Four driven wheels carry a pool robot over wet plaster and tile, and each needs a gripping outer surface on its ABS hub. From its inner rim outward, the hub measures 65 mm across, 64.5 at 18 mm, 54 at 26 mm and 46.8 at 29 mm, and ends at 32 mm as a tube with a 42 mm bore that must stay open for a screwdriver; the axle runs 43 mm above the ground, under an arch of 47 mm radius. Count on 50 N of weight per wheel when the robot is set down full of water and 50 N of drive force at the rim when it jams, in chlorinated water and sun, for 120,000 pieces a year.

The axle height sets the diameter at 86 mm. TPU grips when wet, and it can be moulded straight onto the ABS hub. At 120,000 a year that saves fitting a separate tyre. The bond has about 65 x π x 18 = 3,700 mm² on the cylinder alone, so 50 N at the rim loads it very little.

Forty ribs run across the tread. Each is about 7 mm high and tapers from 4.3 mm at its root to 1.3 mm at its crest: the tip can bend into rough plaster while the root carries the drive force. Under the grooves, about 3.5 mm of TPU remains on the hub.

Toward the outside the ribs fall away into a smooth nose, which slides along a wall instead of catching. The nose wraps the hub's end with 1.5 mm of soft material and leaves the bore open for the screw.

CAD program (build123d, mm):

```python
"""Wheel tread, drawn about the axle as x axis. x counts outward from the robot's middle plane, so the hub's inner rim is at x = 214."""

import math
from build123d import *

DRAFT = 0.6
SLOPE = math.tan(math.radians(DRAFT))
CUT = Mode.SUBTRACT
HALF_WIDTH = 247.5
WHEEL_R, WHEEL_RIBS, WHEEL_X = 43, 40, 214


def outline(plane, points, at=0):
    """A closed outline of straight sides on the plane, at that height over it."""
    return Wire.make_polygon([plane.from_local_coords((u, v, at)) for u, v in points])


def ruled(*outlines):
    return Solid.make_loft(list(outlines), ruled=True)


def spun(points, axis=Axis.Z, start=0, angle=360):
    """A section of (radius, height) points turned about an axis through the origin."""
    face = Face(outline(Plane.XZ, points) if axis == Axis.Z else outline(Plane.XY, [(h, r) for r, h in points]))
    return Solid.revolve(face.rotate(axis, start), angle, axis)


def polar(r, angle, centre=(0, 0)):
    return (centre[0] + r * math.cos(math.radians(angle)), centre[1] + r * math.sin(math.radians(angle)))


HUB_SKIN = [(32.5, WHEEL_X), (32.25, 232), (27, 240), (23.4, 243), (23.3, HALF_WIDTH - 1.5)]  # radius, x

def ribs(x):
    r, step = 36 - (x - WHEEL_X) * SLOPE, 360 / WHEEL_RIBS
    return outline(Plane.YZ, [polar(r + up, (k + aside) * step) for k in range(WHEEL_RIBS) for up, aside in ((0, -0.38), (8, -0.06), (8, 0.06), (0, 0.38))], x)
with BuildPart() as tread:
    add(ruled(ribs(WHEEL_X - 1), ribs(HALF_WIDTH)))
    add(spun([(0, WHEEL_X), (WHEEL_R - 2, WHEEL_X), (WHEEL_R, WHEEL_X + 2.5), (WHEEL_R - 0.3, 232), (WHEEL_R - 2, 236), (37, 239.5), (31, 242), (0, 242)], Axis.X), mode=Mode.INTERSECT)
    # Smooth nose
    add(spun([(0, 236), (35, 236), (32.5, 241.5), (28.5, 245.8), (26, HALF_WIDTH), (0, HALF_WIDTH)], Axis.X))
    add(spun([(0, WHEEL_X - 1), (HUB_SKIN[0][0], WHEEL_X - 1), *HUB_SKIN, (21, HALF_WIDTH - 1.5), (21.6, HALF_WIDTH + 0.5), (0, HALF_WIDTH + 0.5)], Axis.X), mode=CUT)

result = tread.part
```
